- Turned by a hand knob, it raises a mower's cutter by 30 mm over 216° clockwise, in seven marks 36° apart.
- Datum: its upright axis, z = 0 on the deck it stands on; angles from +x, anticlockwise.
- Deck: spigot 24 high, 14.5 mm at its foot and 14.1 at its top. A 5 mm ball, pushed up with 10 N, at radius 16 and 270°; it can sink below the deck.
- End stops at radius 28 to 32, up to z = 4; faces 4.5 mm beyond the lines at 18° and −198°.
- Cutter carrier: 9 N on a rounded nose, 4 mm wide, at 90°, from radius 21 to 29.5, where it joins the carrier's 52 mm cup; lowest contact z = 7.3.
- Lid: an 18.6 mm seat for a 15 × 2 O-ring from z = 64.2; above it the neck bore, 15.6 at z = 66.8 and 15.4 at z = 78.
- Knob: seats at z = 86 to 99, one position only, held by a 3.5 × 13 thread-forming screw from above; up to 4 N m.
- 20,000 a year.

The nose slides on this part without grease, so I mould it in acetal. A helical wall between radii 23 and 26 rises 30 mm over 216°, about 18° of slope, and runs on 12° past each end.

Before friction, lifting 9 N takes 9 × 0.030 / 3.77 = 0.07 N m, and the load can turn the part back with no more than that. At a dry friction of 0.2, lifting takes about 9 N × 24.5 mm × tan(18° + 11.3°) = 0.12 N m. The ball sits in 3 mm holes through the disc: 10 N × 0.75 × 16 mm = 0.12 N m before friction, so the setting holds.

A lug 9 wide and 3 thick meets the stops. At 4 N m it takes 133 N, and its root bends at about 10 N/mm².

The hollow post turns on the spigot, and a neck runs in the lid. It narrows with its bore, from 15.4 mm at z = 64 to 15.1 at z = 78, and so keeps 0.3 mm of play. Above it, six teeth on a 9 mm core drive the knob. One tooth is 1 mm shorter, so the knob fits one way only. The core alone would see about 29 N/mm² in shear at 4 N m.

The part in CadQuery (millimetres):

```python
"""Height cam. Its ramp lifts the cutter carrier 5 mm for each mark of the knob. The brief's z = 0 is z = 102 here."""

import math
import cadquery as cq

HEIGHT_STEP, HEIGHT_MARKS = 36, 7  # degrees between the marks for 20 to 50 mm
DRAFT = 0.6  # degrees, on the neck, the drive and the pilot hole
PILOT = 2.8
LIFT = 30
KNOB_TURN = HEIGHT_STEP * (HEIGHT_MARKS - 1)
CAM_Z, CAM_R, RAMP_R, NOSE_Z, NOSE_R, LUG_ANGLE, LUG_W = 102, 27, (23, 26), 111.2, 2, 18, 9
NECK_D = 15.4
NECK_Z = 166
NECK_TOP = 187.5
DRIVE_D = 9
DRIVE_Z = (188, 201)
DRIVE_TEETH, DRIVE_TOOTH_W = (6, 7, 7, 7, 7, 7), 2.4  # their reach; the short one clocks the knob
DETENT_R = 16
DETENT_HOLE = 3


def tan(degrees):
    return math.tan(math.radians(degrees))


def turned(*profile):
    """A solid of revolution about z from its (radius, z) points."""
    return cq.Workplane("XZ").polyline(profile).close().revolve(360, (0, 0, 0), (0, 1, 0))


def rod(d, z0, z1, draft):
    """A round of diameter d at z0 that narrows toward z1 by the draft."""
    return turned((0, z0), (d / 2, z0), (d / 2 - abs(z1 - z0) * tan(draft), z1), (0, z1))


def spline(z0, z1):
    """The knob's drive."""
    drive = rod(DRIVE_D, z0, z1, DRAFT)
    for k, r in enumerate(DRIVE_TEETH):
        tooth = (
            cq.Workplane("XY", origin=(0, 0, z0))
            .center(r / 2, 0)
            .rect(r, DRIVE_TOOTH_W)
            .extrude(z1 - z0, taper=DRAFT)
            .rotate((0, 0, 0), (0, 0, 1), k * 360 / len(DRIVE_TEETH))
        )
        drive = drive.union(tooth)
    return drive


inner, outer = RAMP_R
rise = LIFT / KNOB_TURN
start = NOSE_Z - NOSE_R * math.hypot(1, math.degrees(rise) / inner)
sections = []
for a in range(-12, KNOB_TURN + 13, 12):
    top, foot = start + a * rise, CAM_Z + 2
    lean = (top - foot) * tan(0.8)
    corners = [(inner, lean, foot), (outer, lean, foot), (outer - lean, 0, top), (inner + lean, 0, top)]
    section = cq.Wire.makePolygon([cq.Vector(*corner) for corner in corners], close=True)
    sections.append(section.rotate(cq.Vector(0, 0, 0), cq.Vector(0, 0, 1), 90 + a))
ramp = cq.Workplane(obj=cq.Solid.makeLoft(sections))

lug = (
    cq.Workplane("XY", origin=(CAM_R - 2, 0, CAM_Z))
    .box(7, LUG_W, 3, centered=(False, True, False))
    .rotate((0, 0, 0), (0, 0, 1), LUG_ANGLE)
)
detents = (
    cq.Workplane("XY", origin=(0, 0, CAM_Z))
    .polarArray(DETENT_R, 270, HEIGHT_STEP, HEIGHT_MARKS, fill=False)
    .circle(DETENT_HOLE / 2)
    .extrude(3)
)

result = (
    cq.Workplane("XY", origin=(0, 0, CAM_Z))
    .circle(CAM_R)
    .extrude(3)
    .union(ramp)
    .union(lug)
    .union(rod(21.2, CAM_Z + 1, NECK_Z, 0.7))
    .union(rod(NECK_D, NECK_Z, NECK_TOP, DRAFT))
    .union(spline(NECK_TOP, DRIVE_Z[1]))
    .cut(rod(14.9, CAM_Z, NECK_Z - 3, 0.5))
    .cut(rod(10, NECK_Z - 4, NECK_TOP - 3, 1))
    .cut(rod(4, NECK_TOP - 4, DRIVE_Z[0] - 0.5, 1))
    .cut(rod(PILOT + 0.1, DRIVE_Z[1], DRIVE_Z[0] + 1.5, DRAFT))
    .cut(detents)
)
```
